- Floor for the electrics in a display robot's base.
- Datum: the drive axle's middle; x right, y rearward.
- Six M5 supports: (±120, -414.5), (±170, -122.5), (±170, 337.5).
- M4-fixed units, body and screw spacing: inverter 100 x 190, 110 x 140; fuse block 76 x 112, 128; two contactors 48 x 48, 62; shunt 70 x 28, 44; converter 70 x 80, 96; router 80 x 90, 106; control box 190 x 166, 120 x 180.
- A 320 x 220 laptop is strapped down at the front and leaves forward.
- Mast bolt heads at the front reach in to x = ±177.
- The battery tray's bolts at (±100, 337.5) need a socket from above.
- Motor leads rise at y = -152, within x = ±40.
- Load: about 5 kg, jolts of 3 g. Live terminals above. Dry.
- 20 a year.

Plywood insulates under the live terminals, takes screws anywhere and needs only a router program, which suits 20 a year. Painted 6 mm board is stiff enough: over the longest span, 460 mm, about 3.5 kg of units sag it by roughly 1 mm.

The outline follows the neighbours. The front is 350 mm wide to pass between the mast's bolt heads. The middle widens to 458 mm, where the inverter, the converter and router in one column, and the control box stand side by side. At the rear a recess 290 mm wide leaves the battery tray's bolts open from above, and the two ears beside it reach the last supports.

The laptop has the front to itself, with a 34 x 8 mm strap slot at each side. Motor leads come up through one 100 x 24 mm opening with rounded corners. Pairs of 6.6 mm holes take cable ties. The support holes are also 6.6 mm for M5, so that the board fits a welded frame.

The part in CadQuery (millimetres):

```python
"""Equipment deck. The floor under the electrics; its upper face is z = 0."""

import math

import cadquery as cq

BASE_D = 1000
BASE_Y = 70  # its middle lies behind the drive axle, so that the weight stands over the drive wheels
CLOTH = 0.5  # coated polyester
SKIRT_Y = BASE_D / 2 - 2 * CLOTH
CLEAR = {3: 3.4, 4: 4.5, 5: 5.5, 6: 6.6, 8: 9}  # clearance holes
TUBE = 25
SHEET_T = 2
FRAME_Y = SKIRT_Y - SHEET_T
RAIL_Y = FRAME_Y - TUBE / 2
FRONT_RAIL_Y, REAR_RAIL_Y = BASE_Y - RAIL_Y, BASE_Y + RAIL_Y
PLY = 6
BEARER_Y, REAR_BAY = -122.5, 192  # the bearer ahead of the drive wheels; the battery's bay, ahead of the rear rail
REAR_BEARER_Y = REAR_RAIL_Y - REAR_BAY - TUBE
END_SCREW_X = 120
DECK_SCREW_X = 170
DECK_HALF = [(175, FRONT_RAIL_Y - 10), (175, -200), (229, -145), (229, 95), (190, 135), (190, 350), (145, 350), (145, 320)]
DECK_SCREWS = [(s * x, y) for x, y in ((END_SCREW_X, FRONT_RAIL_Y), (DECK_SCREW_X, BEARER_Y), (DECK_SCREW_X, REAR_BEARER_Y)) for s in (-1, 1)]
DECK_WAY, DECK_WAY_Y, STRAP_SLOT = (100, 24), -152, (8, 34)
DECK_TIE_SPAN, DECK_TIE_HOLE = 28, 6.6
DECK_TIES = {"rear": (165, 290, 0), "front": (172, -165, 0), "right": (110, -150, 90), "left": (-110, -150, 90), "under": (60, 280, 90)}  # x, y, turn
LAPTOP = (320, 220, 18)
LAPTOP_Y = -290
INVERTER_AT = (-158, -15)
INVERTER_FIX = [(x, y) for x in (-55, 55) for y in (-70, 70)]
FUSES_AT = (-40, 200)
FUSES_FIX = [(0, -64), (0, 64)]
CONTACTORS_AT = [(115, 208), (115, 142)]
CONTACTOR_FIX = [(-31, 0), (31, 0)]
SHUNT_AT = (-140, 286)
SHUNT_FIX = [(0, -22), (0, 22)]
CONVERTER_AT = (-55, 62)
CONVERTER_FIX = [(0, -48), (0, 48)]
ROUTER_AT = (-55, -62)
ROUTER_FIX = [(0, -53), (0, 53)]
BOX_AT = (132, 0)
BOX_FIX = [(x, y) for x in (-60, 60) for y in (-90, 90)]
DECK_UNIT_SCREWS = [(at[0] + x, at[1] + y) for at, fix in (
    (INVERTER_AT, INVERTER_FIX), (FUSES_AT, FUSES_FIX), *((at, CONTACTOR_FIX) for at in CONTACTORS_AT), (SHUNT_AT, SHUNT_FIX),
    (CONVERTER_AT, CONVERTER_FIX), (ROUTER_AT, ROUTER_FIX), (BOX_AT, BOX_FIX)) for x, y in fix]
SIDES = (-1, 1)

strap_slots = [(s * (LAPTOP[0] + STRAP_SLOT[0]) / 2, LAPTOP_Y) for s in SIDES]
tie_holes = [
    (x + s * DECK_TIE_SPAN / 2 * math.cos(math.radians(turn)), y + s * DECK_TIE_SPAN / 2 * math.sin(math.radians(turn)))
    for x, y, turn in DECK_TIES.values() for s in SIDES
]
way = cq.Sketch().rect(*DECK_WAY).vertices().fillet(10).reset().moved(cq.Location((0, DECK_WAY_Y, 0)))

deck = (
    cq.Workplane("XY")
    .polyline(DECK_HALF + [(-x, y) for x, y in reversed(DECK_HALF)])
    .close()
    .extrude(-PLY)
    .edges("|Z")
    .fillet(8)
)
deck = deck.faces(">Z").workplane(origin=(0, 0, 0)).placeSketch(way).cutBlind(-PLY)
deck = (
    deck.faces(">Z")
    .workplane(origin=(0, 0, 0))
    .pushPoints(strap_slots)
    .slot2D(STRAP_SLOT[1], STRAP_SLOT[0], 90)
    .cutBlind(-PLY)
)
deck = (
    deck.faces(">Z")
    .workplane(origin=(0, 0, 0))
    .pushPoints(DECK_SCREWS)
    .hole(CLEAR[6])
    .pushPoints(tie_holes)
    .hole(DECK_TIE_HOLE)
    .pushPoints(DECK_UNIT_SCREWS)
    .hole(CLEAR[4])
)

result = deck
```
